One 10 mm rubber cable has to run the length of a closed box girder on our rail cart, joining the current collectors at its two ends. The girder is welded shut before any cable goes in, and a fitter must be able to replace the cable later. Design what guides it.

Inside the girder stand six cross plates. The outer two have their outside faces 1042 mm either side of the cart's middle; the other four are at -790, -275, 240 and 755 mm. All can be cut with a hole to suit, up to 30 mm. The cable carries one pole of a 36 V AC supply, about 43 A at rated pull, and must not chafe where it comes out. The other pole runs in the cart's other girder. The only load is the cable's weight, and the cart's frame is painted after welding. 120 a year.

Without a guide, a new cable would have to find six holes in a box nobody can see into. A plain tube through all six plates solves that, pushed in while the girder still lies open and welded to the end plates.

It is sawn from 28 x 1.5 mm steel tube in S235, which welds to the frame. But that steel is magnetic, and one pole of an AC circuit alone in it would heat the tube and lose voltage; wiring rules forbid it. A stainless tube would not be enough, as the closed girder and its six plates are magnetic steel too and would still ring the one pole. So the tube takes both poles, whose fields cancel. I ask the wiring's designer to move the other pole's cable into this girder, beside this one in the same tube. No tube may be made before that is settled, as it must not carry one pole alone. The other girder then needs no tube, which halves the 120 a year.

A 20 x 1.5 mm tube would do for one cable, but its 17 mm bore is 3 mm too narrow for two. The 25 mm bore leaves two 10 mm cables side by side 5 mm of play, enough to draw them through 2.1 m, and still takes a soft end grommet with room for both. I ask for grommets with a 22 mm bore, and for 28.5 mm holes in the six plates, within the 30 mm allowed.

At 2114 mm long, the tube stands 15 mm out of each end plate. That gives the weld a place to sit, clear of the grommet. The plates hold the tube at most 515 mm apart, so it needs no further support.

CAD program (OpenSCAD, mm):

```openscad
// Power conduit. z runs along it from one end, which lies 1057 mm from the cart's middle.

$fn = 96;

BULKHEAD_Y = 1042;
CONDUIT_D = 28;  // both poles' 10 mm cables run in it, as one alone would heat the steel
CONDUIT_WALL = 1.5;
CONDUIT_OUT = 15;
POWER_CONDUIT_L = 2 * (BULKHEAD_Y + CONDUIT_OUT);
eps = 0.01;

// A round bar along z.
module rod(d, z0, z1) {
    translate([0, 0, min(z0, z1)])
        cylinder(d = d, h = abs(z1 - z0));
}

difference() {
    rod(CONDUIT_D, 0, POWER_CONDUIT_L);
    rod(CONDUIT_D - 2 * CONDUIT_WALL, -eps, POWER_CONDUIT_L + eps);
}
```
